Inside a service robot, two pairs of upright posts do different jobs at one height: one pair carries the strap over 167 mm high batteries, with a foam pad squeezed to 10 mm between, and the other a shelf for plugs and fuses. From the face on which a post stands, the strap or shelf rests at 177 mm, and both it and the deck below have 6.6 mm holes on the post's axis. The nearest battery face is 30.5 mm from that axis, and fingers must fit between. A service hand may push the shelf sideways with 100 N, shared by its two posts; the yearly need is 2,000, all alike.

Both pairs need the same height, so one plain post serves four places. It is 16 mm drawn aluminium 6061-T6 bar, cut to 177 mm, with both ends chamfered and tapped M6. The ends are identical, so it cannot be fitted upside down.

The length is the battery's 167 mm plus the 10 mm of squeezed pad: with the strap's screws fully tight, the pad has its right squeeze and the batteries cannot be crushed. A 16 mm post leaves 22.5 mm to the battery for fingers.

Half of the hand's push, 50 N at 177 mm, bends the foot with 8.9 N m. Round the threaded hole that is 8,850 / 394 mm³ = 22 MPa. The foot bears on a ring, 15 mm across inside the chamfer and 6.6 mm at the deck's hole, with an area of 142.5 mm² and a section modulus of 319 mm³. To keep it from opening at its edge, the screw must clamp with 8,850 × 142.5 / 319 = 3,950 N. An M6 tightened to 8 N m gives about 8,000 / (0.2 × 6) = 6,700 N, which is enough. Each thread is 14 mm deep in a 19 mm hole, enough engagement for aluminium.

The part in build123d (millimetres):

```python
"""Strap post."""

import math
from build123d import *

BATTERY = (77, 181, 167)
PAD_SQUEEZED = 10
POST_D, STRAP_POST = 16, BATTERY[2] + PAD_SQUEEZED
PITCH = {3: 0.5, 4: 0.7, 5: 0.8, 6: 1, 8: 1.25, 10: 1.5}
TAP_DEPTH, DRILL_DEPTH, CHAMFER = 14, 19, 0.5
ON_BASE = Align.CENTER, Align.CENTER, Align.MIN
UNDER = Align.CENTER, Align.CENTER, Align.MAX


def blind_hole(d, depth, tap=None, tap_depth=TAP_DEPTH):
    """A drilled hole that runs down from z = 0 and ends in the drill's point, with its thread at the major diameter."""
    with BuildPart(mode=Mode.PRIVATE) as hole:
        Cylinder(d / 2, depth, align=UNDER)
        with Locations((0, 0, -depth)):
            Cone(0, d / 2, d / 2 / math.tan(math.radians(59)), align=UNDER)
        if tap:
            Cylinder(tap / 2, tap_depth, align=UNDER)
    return hole.part


def tapped_hole(d):
    return blind_hole(d - PITCH[d], DRILL_DEPTH, d)


d = POST_D
length = STRAP_POST

hole = tapped_hole(6)
with BuildPart() as bar:
    Cylinder(d / 2, length, align=ON_BASE)
    chamfer(bar.edges().filter_by(GeomType.CIRCLE), CHAMFER)
    with Locations(Pos(0, 0, length), Rot(180, 0, 0)):
        add(hole, mode=Mode.SUBTRACT)

result = bar.part
```
